A steel push link 1 mm thick, with 3 mm holes, joins a servo arm to the horn of a small aircraft's control flap. At each end it needs a pivot that sits in a 2 mm reamed hole through 2.5 mm of arm or horn. The horn is sintered and painted, so it may come out 0.4 mm thicker. The pivot sees up to 14 N back and forth and swings 25° each way; any looseness shows at the flap, 18 mm from its hinge. It must come out again for service. An aircraft has eight, so 96 are made a year.

Two holes of different size suggest a stepped pin, turned from brass C360 rod in one chucking and parted off. Brass cuts cleanly at this size and runs well in a steel link.

The link turns on a collar of 2.97 mm, which is 1.4 mm long, so the 1 mm link is never pinched. A head of 4 mm keeps it on. The shank is 1.97 mm, and each fit has 0.03 mm of play. The collar's shoulder rests on the horn, and a 1.5 mm retaining clip in a groove behind it holds the pin, so pliers free it again.

The groove starts 2.95 mm from the shoulder, which leaves 0.45 mm for a thick horn and its paint. The 14 N shears the shank with under 5 MPa. The tip runs 0.8 mm past the groove and is chamfered to find its hole.

The model, in FreeCAD:

```python
"""Link pin. The link turns on its collar; the collar's shoulder and a clip hold it in the horn."""

import FreeCAD as App
import Part
from FreeCAD import Vector

HORN_T = 2.5
LINK_T = 1
LINK_PLAY = 0.2
PIN_D, PIN_COLLAR, PIN_PLAY, PIN_HEAD, PIN_TIP = 2, 3, 0.03, (4, 1), 0.8
CLIP_GROOVE = 1.5
CLIP_T = 0.4
HORN_FLOAT = 0.45                               # before the clip's groove: 0.3 for the sintered horn, 0.12 for its paint
COLLAR_LENGTH, GROOVE_W = LINK_T + 2 * LINK_PLAY, round(CLIP_T + 0.05, 2)
GROOVE_AT = COLLAR_LENGTH + HORN_T + HORN_FLOAT
PIN_LENGTH = GROOVE_AT + GROOVE_W + PIN_TIP

r, collar, (head, high) = (PIN_D - PIN_PLAY) / 2, (PIN_COLLAR - PIN_PLAY) / 2, PIN_HEAD
points = [(0, -high), (head / 2, -high), (head / 2, 0), (collar, 0), (collar, COLLAR_LENGTH), (r, COLLAR_LENGTH),
          (r, GROOVE_AT), (CLIP_GROOVE / 2, GROOVE_AT), (CLIP_GROOVE / 2, GROOVE_AT + GROOVE_W), (r, GROOVE_AT + GROOVE_W),
          (r, PIN_LENGTH - 0.3), (r - 0.3, PIN_LENGTH), (0, PIN_LENGTH), (0, -high)]
profile = Part.Face(Part.makePolygon([Vector(x, 0, z) for x, z in points]))
pin = profile.revolve(Vector(0, 0, 0), Vector(0, 0, 1), 360)

result = pin
Part.show(result)
```
